This part closes the top of a small tracked robot's hull and carries its payload. Datum: middle of the hull's top face, x across, y to the rear.

- Side plates: 327 mm over their outsides, M4 threads in their top edges at x ±159, y 0, ±110 and ±220.
- The hull ends at y ±284. Its top end edges are bevelled 9 mm x 45°, with M4 threads at mid-bevel at x 0 and ±159.
- Two cross beams touch the underside at y -139 to -131 and y 21 to 29.
- A payload plate, 122 x 88 mm, centred at y -91, needs four M4 fixings at ±51, ±35 from its centre.
- Under that plate a 57.5 mm window dips 1.2 mm below the datum at y -80. Four M4 screws pass down at ±39.5, ±10.5 around it.
- Load: 128 N on the plate.
- Foam on the side plates' top edges and on the end panels' flanges seals against the lid's inner face. A rubber gasket, 0.8 mm thick when clamped, seals the payload plate to its top.
- Rain, mud and knocks.
- 100 a year.

The lid has to shut out rain and pass 128 N to the beams. One 2 mm sheet of 5052-H32, laser-cut and bent, does both without welds.

Each end has a single 45° bend with a 12.7 mm lip, which covers the whole bevel (9 x √2 = 12.7 mm). Sixteen 4.5 mm holes take the M4 screws: ten along the sides and three in each lip.

The window needs a 58 mm hole between the beams, which lie 152 mm apart. Counting only a strip as wide as the payload plate, less the hole, with the load at mid-span, the stress is 128 x 152 / 4 / (64 x 2² / 6) = 114 MPa. The sheet yields at about 190 MPa.

Two millimetres is too thin for a good M4 thread, so the payload plate's four holes are 5.4 mm for clinch nuts. The four around the window are plain 4.5 mm holes. Powder coating protects the outside.

The model, in CadQuery:

```python
"""Lid, upside down: its outer face on z = 0, the inside of the hull towards +z."""

import math
import cadquery as cq

CLEAR = {2.5: 2.9, 3: 3.4, 4: 4.5, 5: 5.5, 6: 6.6, 10: 11}
CLINCH_HOLE = {3: 4.2, 4: 5.4}
HULL_W = 327
HULL_L = 568
HULL_Y = -18
SHEET, BEND_R = 2, 2
BEVEL = 9
LIP = 12.7
WALL_X = HULL_W / 2
PLATE_L = HULL_L - 2 * SHEET
PLATE_BEVEL = BEVEL - SHEET * (2 - math.sqrt(2))
SCREW_X, SCREW_PITCH = 159, 110
TOP_Y = -109
TOP_SCREWS, PILLAR_GRID = (102, 70), (79, 21)
GPS_Y = -98
GPS_WINDOW = 58


def tray(span, lip):
    """A sheet with both ends turned up 45 degrees; span and lip are outside sizes."""
    outer, rise = span / 2, lip * math.sqrt(0.5)
    inner = outer - SHEET * math.tan(math.radians(22.5))
    step = SHEET * math.sqrt(0.5)
    right = [(outer, 0), (outer + rise, rise), (outer + rise - step, rise + step), (inner, SHEET)]
    left = [(-y, z) for y, z in reversed(right)]
    return (
        cq.Workplane("YZ")
        .polyline(right + left)
        .close()
        .extrude(WALL_X, both=True)
        .edges("|X")
        .edges(">>Z[1]")
        .fillet(BEND_R)
        .edges("|X")
        .edges("<Z")
        .fillet(BEND_R + SHEET)
    )


def lip_holes():
    """The three screws in each lip of a cover, on its outer face."""
    y, z = (PLATE_L - PLATE_BEVEL + SHEET * math.sqrt(2)) / 2, SHEET + (PLATE_BEVEL - SHEET * math.sqrt(2)) / 2
    return [
        cq.Workplane(cq.Plane(origin=(0, k * y, z), xDir=(1, 0, 0), normal=(0, k, -1)))
        .pushPoints([(-SCREW_X, 0), (0, 0), (SCREW_X, 0)])
        .circle(CLEAR[4] / 2)
        .extrude(-SHEET)
        for k in (-1, 1)
    ]


def cover():
    sheet = (
        tray(HULL_L - 2 * BEVEL, LIP)
        .copyWorkplane(cq.Workplane("XY"))
        .rarray(2 * SCREW_X, SCREW_PITCH, 2, 5)
        .circle(CLEAR[4] / 2)
        .cutBlind(SHEET)
    )
    for holes in lip_holes():
        sheet = sheet.cut(holes)
    return sheet


lid = (
    cover()
    .copyWorkplane(cq.Workplane("XY", origin=(0, TOP_Y - HULL_Y, 0)))
    .rarray(*TOP_SCREWS, 2, 2)
    .circle(CLINCH_HOLE[4] / 2)
    .cutBlind(SHEET)
    .copyWorkplane(cq.Workplane("XY", origin=(0, GPS_Y - HULL_Y, 0)))
    .circle(GPS_WINDOW / 2)
    .cutBlind(SHEET)
    .copyWorkplane(cq.Workplane("XY", origin=(0, GPS_Y - HULL_Y, 0)))
    .rarray(*PILLAR_GRID, 2, 2)
    .circle(CLEAR[4] / 2)
    .cutBlind(SHEET)
)

result = lid
```
